A cargo drone's batteries lift out through the top of its fuselage. We need the cover for that opening.
- The opening is 275 mm long. From its rear edge, the skin's crown stands about 86 mm above the level side edges at the rear and 42 mm at the front. It is about 265 mm wide at the rear and 190 mm at the front. Seen from the side, its four corners are rounded to 3.3 mm.
- The cover must lie flush with the skin around it.
- A flange under the skin has M3 threads on both sides, 24, 137.5 and 251 mm from the rear edge, 6.5 mm in from the side edge. The threads sit in bosses, which the cover is pulled down on.
- A foam seal 5 mm wide lies 11 mm in from the edge. It is 3 mm thick when free and seals at 2 mm.
- Air suction reaches about 50 N. Rain and sun.
- 150 a year.

The cover continues a curved skin, so I form it from polycarbonate sheet in a hollow tool that gives the outer face its true shape. The wall is 1.15 mm. White paint made for polycarbonate keeps the sun off it, as the bare sheet would yellow and turn brittle. The dome stiffens it, so I give it no ribs. Soft foam squeezed by a third pushes back with some 0.03 N/mm², about 150 N over a seal 1 m long and 5 mm wide. With the 50 N of suction, the six screws hold 200 N, about 33 N each, which is little for an M3. The ends have no screws, and there the dome alone holds the foam down. Check on the first cover that the foam stays squeezed under the crown; if the cover lifts, each end needs a screw there, and the flange a threaded boss under it like those at the sides.

I trim it 1 mm short of the opening at both ends and along the side edges. That gap takes up the forming and trimming spread, while the seal further in keeps the rain out. Square corners would clear the opening's rounded ones by only 0.05 mm, so I round all four to 3 mm, which leaves over 1 mm there too. Six 3.4 mm holes give the M3 screws room to find their threads. They are drilled square to the skin, so the heads sit flat on the curve. The inside stays plain, which gives the foam an unbroken face to press on.

The model, in build123d:

```python
"""Battery hatch, placed as in the aircraft: x = 0 is the middle, y points forward and z up.

The opening's rear edge lies at y = 175, its side edges at z = 300.
"""

import math
from functools import cache
from build123d import *

HULL = 1.15
HATCH_GAP = 1
HATCH_CORNER_R = 3  # seen from the side; keeps the gap at the opening's 3.3 mm corners
DRAFT = math.tan(math.radians(2))
NOSE_Y, NOSE_Z, TAIL_Y, THRUST_Z, TAIL_R = 650, 213, -1140, 305, 38
HULL_ROWS = [
    (NOSE_Y, 0, NOSE_Z, NOSE_Z, 2), (640, 26, 188, 238, 2), (610, 56, 162, 269, 2.1), (560, 85, 137, 301, 2.2),
    (480, 110, 117, 334, 2.3), (360, 130, 102, 363, 2.3), (200, 141, 96, 385, 2.3), (0, 142, 98, 391, 2.3),
    (-150, 133, 110, 386, 2.3), (-300, 116, 133, 376, 2.3), (-450, 96, 163, 366, 2.3), (-600, 74, 197, 356, 2.3),
    (-750, 56, 226, 348, 2.3), (-900, 45, 248, 344, 2.2),
    *[(y, TAIL_R, THRUST_Z - TAIL_R, THRUST_Z + TAIL_R, 2) for y in (-1090, TAIL_Y - 20)]]
CONE_Y = -880
HATCHES = {"battery": (175, 450, 300, 450), "avionics": (-195, 135, 368, 450), "radio": (-650, -365, 338, 450)}
HATCH_SCREW_IN = 6.5
HATCH_SCREW_END = 24


def smooth(xs, values, x):
    """The value at x on a cubic through the given ones that never overshoots them."""
    rates = [(b - a) / (q - p) for a, b, p, q in zip(values, values[1:], xs, xs[1:])]
    slopes = [rates[0], *(2 * p * q / (p + q) if p * q > 0 else 0 for p, q in zip(rates, rates[1:])), rates[-1]]
    k = max([0] + [i for i in range(len(rates)) if xs[i] <= x])
    step = xs[k + 1] - xs[k]
    t = (x - xs[k]) / step
    return ((1 + 2 * t) * (1 - t) ** 2 * values[k] + t * (1 - t) ** 2 * step * slopes[k]
            + t * t * (3 - 2 * t) * values[k + 1] + t * t * (t - 1) * step * slopes[k + 1])


def spline(points, tangents=None):
    return Edge.make_spline([Vector(p) for p in points], tangents, parameters=list(range(len(points))), scale=False)


def swell(turn, fullness):
    """The point of the unit superellipse in that direction."""
    c, s = math.cos(turn), math.sin(turn)
    radius = (abs(c) ** fullness + abs(s) ** fullness) ** (-1 / fullness)
    return radius * c, radius * s


def hull_row(y):
    """Half width, keel, crown and fullness of the fuselage at y."""
    run = [math.sqrt(NOSE_Y - row[0]) for row in HULL_ROWS]
    return [smooth(run, column, math.sqrt(max(NOSE_Y - y, 0))) for column in list(zip(*HULL_ROWS))[1:]]


def hull_station(y, inset):
    """The row that lies inset under the skin at y, with its own y first."""
    row, fore, aft = hull_row(y), hull_row(y + 0.05), hull_row(y - 0.05)
    slopes = [(a - b) / 0.1 for a, b in zip(fore, aft)]
    shift = inset * slopes[0] / math.hypot(1, slopes[0])
    return [y + shift, *(v + s * shift + way * inset * math.hypot(1, s) for v, s, way in zip(row, slopes, (-1, 1, -1, 0)))]


def hull_point(row, turn):
    """x and z on a fuselage section; crown and keel lean in from the seam by the draft."""
    half, keel, crown, fullness = row
    u, v = swell(turn, fullness)
    lean = DRAFT * min(1, (fullness - 2) / 0.2)  # a round section has draft of itself
    return half * u, (keel + crown) / 2 + ((crown - keel) / 2 - lean * half * abs(u) * (1 - abs(u))) * v


def hull_ring(y, row):
    """A fuselage section."""
    points = [hull_point(row, math.radians(a)) for a in range(-90, 91, 15)]
    pace = row[0] * math.radians(15)
    return Wire([spline([(way * x, y, z) for x, z in points[::way]], [Vector(pace, 0, DRAFT * pace) * way, Vector(-pace, 0, DRAFT * pace) * way])
                 for way in (1, -1)])


@cache
def hull_body(inset=0.0):
    """The bare fuselage, inset under its skin."""
    first, last, count = 0.9, math.sqrt(NOSE_Y - CONE_Y), 26  # close together at the nose, then even along the tail cone
    ys = [NOSE_Y - (first + (last - first) * k / count) ** 2 for k in range(count)] + list(range(CONE_Y, HULL_ROWS[-1][0] - 1, -40))
    stations = [hull_station(y, inset) for y in ys]
    return Solid.make_loft([hull_ring(y, row) for y, *row in stations])


def hull_spot(y, turn, inset=0.0):
    """The plane that touches the fuselage at y, turn degrees up from the starboard side: z outward, y forward."""
    def at(station, angle):
        station, *row = hull_station(station, inset)
        x, z = hull_point(row, math.radians(angle))
        return Vector(x, station, z)
    along, around = at(y + 1, turn) - at(y - 1, turn), at(y, turn + 3) - at(y, turn - 3)
    normal = along.cross(around).normalized()
    return Plane(at(y, turn), x_dir=along.cross(normal), z_dir=normal)


def slab(x=(-2000, 2000), y=(-2000, 2000), z=(-2000, 2000)):
    """The room between these limits."""
    return Solid.make_box(x[1] - x[0], y[1] - y[0], z[1] - z[0], Plane((x[0], y[0], z[0])))


def beside_hatch(opening, y, inward):
    """The plane that touches the skin at y, so far in from the starboard edge of a top opening."""
    turns, run = range(0, 91, 3), [0]
    points = [hull_point(hull_station(y, HULL)[1:], math.radians(turn)) for turn in turns]
    for a, b in zip(points, points[1:]):
        run.append(run[-1] + math.dist(a, b))
    return hull_spot(y, smooth(run, turns, smooth([z for _, z in points], run, opening[2]) + inward))


HATCH_SPOTS = {name: [beside_hatch(opening, y, HATCH_SCREW_IN) for y in (opening[0] + HATCH_SCREW_END, sum(opening[:2]) / 2, opening[1] - HATCH_SCREW_END)]
               for name, opening in HATCHES.items()}


def bores(holes, depth=6):
    """Cutters for holes given as (plane, diameter), reaching depth to either side of the plane."""
    return [Solid.make_cylinder(d / 2, 2 * depth, plane.offset(-depth)) for plane, d in holes]


def to_port(plane):
    flip = lambda v: Vector(-v.X, v.Y, v.Z)
    return Plane(flip(plane.origin), x_dir=-flip(plane.x_dir), z_dir=flip(plane.z_dir))


HATCH_HOLES = {name: [(side, 3.4) for spot in spots for side in (spot, to_port(spot))] for name, spots in HATCH_SPOTS.items()}
name = "battery"
opening = HATCHES[name]
holes = HATCH_HOLES[name]

rear, front, low, high = opening
with BuildPart() as lid:
    add(hull_body())
    add(hull_body(HULL), mode=Mode.SUBTRACT)
    trim = slab(y=(rear + HATCH_GAP, front - HATCH_GAP), z=(low + HATCH_GAP, high - HATCH_GAP))
    add(trim.fillet(HATCH_CORNER_R, trim.edges().filter_by(Axis.X)), mode=Mode.INTERSECT)
    add(bores(holes), mode=Mode.SUBTRACT)

result = lid.part
```
